A robot's base is a hollow aluminium housing, open at its front end, with mains wiring inside. This panel closes that end.
- End face: 194 mm wide, from 4 to 168 mm above the table, with top corners of 12 mm radius. Flush with it, the housing's feet, 16 mm high, stand out to 240 mm wide and reach down to the table.
- Opening to cover: 178 mm wide, from 8.5 to 154 mm above the table.
- Threads in the face, M4, as distance from the middle and height above the table: (0, 10.5), (±90.5, 10.5), (±90.5, 79), (±90.5, 153), (0, 161). The last is threaded 9.2 mm deep, the others 10.
- It carries nothing, but must stand knocks and come off only with a tool.
- The housing is anodised, and earthed from inside. A metal panel over mains wiring must be earthed too.
- Dry indoor air; 500 a year.

Nothing loads this panel, and the screws lie at most 91 mm apart, so a flat 2 mm sheet of 5052 is stiff enough. Laser cutting needs no tool at 500 a year, and tumbling takes off the burr before anodising.

The outline follows the end face all round but for the feet, with the same 12 mm top corners, so no edge stands proud to catch a sleeve. It stops 4 mm above the table, level with the housing's underside, and cannot hold the feet off their seat. The lower corners get a 2 mm radius.

The eight holes are 4.5 mm, which gives each M4 screw a quarter of a millimetre all round. A 10 mm screw then reaches 8 mm into the housing, short of the end of even the 9.2 mm thread, so one length serves everywhere.

Anodised all over, the panel would have no sure path to earth, and a chafed mains core could make it live. So a circle of 10 mm round the lower middle hole is masked in anodising, and stays bare on the outer face. A toothed washer, 8 mm across, bites there under the screw's head, and the screw carries the earth on into the housing. For that, the housing's designer is asked to keep the M4 thread behind this hole bare over its full 10 mm. The washer is half a millimetre thick, so this screw reaches 7.5 mm into the housing.

CAD program (build123d, mm):

```python
"""Front panel, drawn lying flat: x runs from the middle, y is the height above the table, and the outer face is on top."""

from build123d import *

CLEAR = {3: 3.4, 4: 4.5, 5: 5.5, 6: 6.6, 10: 11}
BASE_W = 194
BASE_H = 168
BASE_CORNER = 12
RELIEF_H = 4
PANEL_T = 2
# Masked in anodising, for the earth: a circle of 10 mm round the hole at (0, 10.5), on the outer face
PANEL_SCREWS = [(-90.5, 10.5), (0, 10.5), (90.5, 10.5), (90.5, 79), (90.5, 153), (0, 161), (-90.5, 153), (-90.5, 79)]


def panel_outline():
    with BuildSketch() as flat:
        with Locations((0, (RELIEF_H + BASE_H) / 2)):
            Rectangle(BASE_W, BASE_H - RELIEF_H)
        fillet(flat.vertices().group_by(Axis.Y)[-1], BASE_CORNER)
        fillet(flat.vertices().group_by(Axis.Y)[0], 2)
        with Locations(*PANEL_SCREWS):
            Circle(CLEAR[4] / 2, mode=Mode.SUBTRACT)
    return flat.sketch


with BuildPart() as panel:
    extrude(panel_outline(), PANEL_T)

result = panel.part
```
